The front caster of a robot vacuum swivels endlessly on this pin.

- Datum: the lower mouth of the swivel bore in the plastic chassis, z 0, up positive.
- Swivel bore: 4.15 mm across, from z 0 to 12. The pin turns in it.
- Caster fork, plastic: bore 3.92 mm, from z −7.5 to −1. The pin must hold fast in it.
- The caster's roller turns just below, its top at z −9.
- An E-clip DIN 6799 of size 3.2, 0.6 mm thick, keeps the caster in from above. A circuit board lies at z 26.
- Load: about 15 N upward at the roller, whose axle trails 6 mm behind the pin's axis. Against a sill, 20 N from any side at the roller's axle, z −20.
- Damp floors, hair and grit.
- One per robot, 50,000 a year.

A small headed pin suits this quantity: the blow that forms the collar wastes no metal, as turning would. I use C10C, nickel plated against damp.

The shank is 4 mm. With 20 N at a lever of 20 mm the bending moment is 400 N mm, and the 15 N at the roller's trail of 6 mm can add 90 N mm. Over a section modulus of 6.3 mm³ the 490 N mm make 78 MPa, low for headed steel.

The collar, 6.6 mm across and 1 mm thick, fills the gap between fork and chassis. It takes the upward load as a steel thrust face, so the two plastics don't rub on each other. The shank's lower end is pressed into the fork with 0.08 mm of interference.

The clip's groove is 3.2 mm across and 0.65 mm wide. It starts 0.15 mm above the bore's upper end, which leaves the caster free to turn without rattling. Both ends are chamfered to enter their bores.

The model, in CadQuery:

```python
"""Caster stem. The datum, the lower mouth of the swivel bore, lies at z 31 here; up is positive."""

import cadquery as cq

CASTER_WELL_Z = 31
CASTER_BOSS_Z = 43

CASTER_STEM = [(0, 23.7), (1.8, 23.7), (2, 24), (2, CASTER_WELL_Z - 1), (3.3, CASTER_WELL_Z - 1), (3.3, CASTER_WELL_Z), (2, CASTER_WELL_Z), (2, 45.7), (1.8, 46), (0, 46)]
CASTER_GROOVE = (CASTER_BOSS_Z + 0.15, CASTER_BOSS_Z + 0.8)

stem = cq.Workplane("XZ").polyline(CASTER_STEM).close().revolve(360, (0, 0, 0), (0, 1, 0))

groove = (
    cq.Workplane("XY")
    .workplane(offset=CASTER_GROOVE[0])
    .circle(5 / 2)
    .circle(3.2 / 2)
    .extrude(CASTER_GROOVE[1] - CASTER_GROOVE[0])
)

result = stem.cut(groove)
```
